The door of a tabletop steam steriliser is held shut by a cross-beam of two equal bars, 64 mm apart, with a hinge pin at one end and a sliding bolt at the other. Design the bar. Datum: the pin's axis; x runs towards the bolt, y towards the chamber.

- Load on each bar: 7.5 kN of steam thrust at x 158, held by 3.95 kN at the pin and 3.55 kN at x 336. It must not yield.
- Hinge pin: 14 mm. Both bars' bores must line up.
- Thrust block between the bars: x 133 to 183, y -9 to 16.
- Bolt guide between the bars: x 266 to 316, y -29 to 3.
- Door-stop post: 10 mm, at x -9.2, y -20.9.
- Two liner stays, 20 × 6 mm, centred at x 92 and 224, rear faces at y 22.
- Crank bridge: seats at y -24, with M5 screws at x 242 and 255.
- Room: x -24 to 317.
- 4,000 a year.

Bending between pin and bolt sets the section. The bar is S355, 10 mm thick and 46 mm deep. At the thrust axis that gives 3,950 × 158 / (10 × 46² / 6) = 177 MPa, half of yield.

The stays lie in notches 6 mm deep, so that their faces end flush with the rear edge. The worse notch leaves 40 mm of depth: 3,550 × 122 / 2,667 = 162 MPa, still below the middle.

At the hinge end the front edge steps out by 7 mm. The stop post's 10.3 mm hole reaches y -26 and would break through an edge at y -24; the step leaves 5 mm of steel round it.

The profile is flat, so it is laser-cut, and one part serves as upper and lower bar. The hinge bore is cut 2 mm small, then drilled out and reamed once the door frame is welded, because welding would pull finished bores out of line. The M5 threads are tapped into the front edge, in the middle of the thickness.

The model, in build123d:

```python
"""Beam bar. The pin's axis, the brief's datum, is at x -158, y -43 here; x and y point the same way as in the brief."""

from build123d import *

SKIN = 1
LINER_Y = -20
OPEN, HINGE_X, HINGE_Y, HINGE_D = 104, -158, -43, 14
LUG_R = 13
BAR_T, BAR_Z, BAR_Y, BAR_END = 10, 32, (-67, LINER_Y - SKIN), 158  # cross-beam
STAY, STAYS_X = (20, 6, 200), (-66, 66)  # carry the liner
POST_D, POST_AHEAD = 10, 14  # door stop
KNOB_X = 78
BRIDGE_SCREWS = [(x, z) for x in (6, 19) for z in (-BAR_Z - BAR_T / 2, BAR_Z + BAR_T / 2)]  # outboard of the stay's notch in the bars
LOW = (Align.CENTER, Align.CENTER, Align.MIN)
CUT = Mode.SUBTRACT
X, Y, Z = Vector(1, 0, 0), Vector(0, 1, 0), Vector(0, 0, 1)


def on(at, z, x=None):
    """The place at a point, with its z axis along z."""
    return Plane(at, x_dir=x, z_dir=z).location


def front_plane(y):
    """Sketch x and y are x and z; it extrudes toward the viewer."""
    return Plane.XZ.offset(-y)


def outline(*corners):
    """A face through corners (x, y) and rounded corners (x, y, radius)."""
    with BuildSketch(mode=Mode.PRIVATE) as shape:
        with BuildLine():
            Polyline(*[c[:2] for c in corners], close=True)
        make_face()
        for x, y, radius in (c for c in corners if len(c) > 2):
            fillet(shape.vertices().sort_by_distance((x, y))[0], radius)
    return shape.sketch


def prism(section, axis, start, end, mode=Mode.ADD):
    """Extrudes a section along an axis; its x and y are the other two axes, in their order."""
    plane, way = {"X": (Plane.YZ.offset(start), X), "Y": (front_plane(start), Y), "Z": (Plane.XY.offset(start), Z)}[axis]
    extrude(plane * section, end - start, dir=way, mode=mode)


def rods(d, length, way, places, mode=Mode.ADD):
    with Locations(*[on(p, way) for p in places]):
        Cylinder(d / 2, length, align=LOW, mode=mode)


def holes(d, depth, way, places):
    rods(d, depth, way, places, CUT)


def drilled(d, depth, way, places, thread=None):
    """Blind holes that end in the drill's point; thread: its diameter and depth."""
    holes(d, depth, way, places)
    with Locations(*[on(Vector(p) + way * depth, way) for p in places]):
        Cone(d / 2, 0, 0.3 * d, align=LOW, mode=CUT)
    if thread:
        holes(*thread, way, places)


POST_AT = Vector(HINGE_X, HINGE_Y) + Vector(-LUG_R - POST_D / 2, POST_AHEAD).rotate(Axis.Z, OPEN)

(front, back), tail = BAR_Y, HINGE_X - 20
with BuildPart() as bar:
    prism(outline((tail, back, 10), (tail, front - 7, 10), (HINGE_X + 20, front - 7, 10), (HINGE_X + 40, front, 10), (BAR_END, front, 3), (BAR_END, back, 3)), "Z", -BAR_T / 2, BAR_T / 2)
    with Locations(*[(x, back, 0) for x in STAYS_X]):
        Box(STAY[0] + 0.4, 2 * STAY[1], BAR_T, mode=CUT)
    holes(HINGE_D, BAR_T, Z, [(HINGE_X, HINGE_Y, -BAR_T / 2)])
    holes(POST_D + 0.3, BAR_T, Z, [POST_AT - Z * BAR_T / 2])
    drilled(4.2, 16, Y, [(KNOB_X + x, front, 0) for x, z in BRIDGE_SCREWS if z > 0], (5, 13))

result = bar.part
```
